- Holds an infrared distance sensor, under 5 g, facing ahead on a rover's instrument deck. It also keeps one end of a 200 g depth camera from sliding forward.
- Datum: the deck's surface and the plane of the sensor's ears, at the sensor's middle.
- Sensor: two 3.2 mm holes 37 mm apart, 15 mm above the deck, for 2.2 mm tapping screws that enter 4.5 mm.
- Deck: two pilot holes 22 mm apart, 3 mm behind the ear plane.
- Depth camera: front face 7.5 mm behind the ear plane, 25 mm high, its right end 21.5 mm to the right. That end is half round, and the front edge is rounded to 7 mm. The camera slides in from ahead, before the bracket is fitted.
- The camera's indicator and windows begin 24 mm to the left and must stay clear.
- Open to drips and grit, up to 35 °C.
- Two a year.

Two uprights on a foot do both jobs. I print the bracket solid in PLA, lying on its front face, so that the layers run up the uprights and a forward shove doesn't split them.

The uprights are 6 mm wide and 5 mm thick, stand 37 mm apart and rise 18.5 mm. The foot is 3.5 mm high and has two 2.4 mm holes for the deck screws. At 43 mm overall the bracket ends 21.5 mm to the left, short of the camera's indicator.

The right upright is deepened to 7.4 mm, which leaves 0.1 mm to the plane of the camera's face. The upright covers only the camera's last 6 mm, where the rounded edge lies at least another 0.07 mm back. So the bracket goes down freely in front of the camera, which can then creep no more than 0.2 mm.

The left upright has a 1.7 mm pilot for the sensor's screw. The deepened one is drawn solid and lacks its pilot. I drill it from the front, 1.7 mm wide and 6 mm deep, before the bracket goes on the deck: once there, the camera is right behind it, and a drill that broke through would hit the case.

The model, in FreeCAD:

```python
"""Distance sensor bracket. Two uprights on a foot; the origin is on the deck under the middle of the front face. The right one, at -X, is the depth camera's stop. DECK, UPRIGHT_TOP, SENSOR_FRONT, STOP_Y, RANGER_Y and RANGER_Z count from the middle of the rover's axle, not from this origin."""

import FreeCAD as App
import Part
from FreeCAD import Vector

SIDES = (1, -1)  # left, right
M2_CLEAR = 2.4
DECK = 23.5
SENSOR_FRONT = -7
STOP_Y = SENSOR_FRONT - 0.1
RANGER_Z = 38.5
RANGER_PITCH = 37
RANGER_Y = -14.5
UPRIGHT_W, UPRIGHT_T, UPRIGHT_TOP, FOOT_T, FOOT_W = 6, 5, 42, 3.5, 6
FOOT_SCREW_PITCH = 22
PILOT_D = 1.7


def slab(*spans):
    """A block between two values on each of X, Y and Z."""
    return Part.makeBox(*[abs(b - a) for a, b in spans], Vector(*[min(span) for span in spans]))


length = RANGER_PITCH + UPRIGHT_W
height = UPRIGHT_TOP - DECK

left = slab((length / 2 - UPRIGHT_W, length / 2), (0, UPRIGHT_T), (0, height))
foot = slab((-length / 2, length / 2), (0, FOOT_W), (0, FOOT_T))
right = slab((-length / 2, UPRIGHT_W - length / 2), (0, STOP_Y - RANGER_Y), (0, height))
bracket = foot.multiFuse([left, right]).removeSplitter()

pilot = Part.makeCylinder(PILOT_D / 2, UPRIGHT_T + 2, Vector(RANGER_PITCH / 2, -1, RANGER_Z - DECK), Vector(0, 1, 0))
screws = [
    Part.makeCylinder(M2_CLEAR / 2, FOOT_T + 2, Vector(side * FOOT_SCREW_PITCH / 2, FOOT_W / 2, -1))
    for side in SIDES
]
result = bracket.cut([pilot] + screws)
Part.show(result)
```
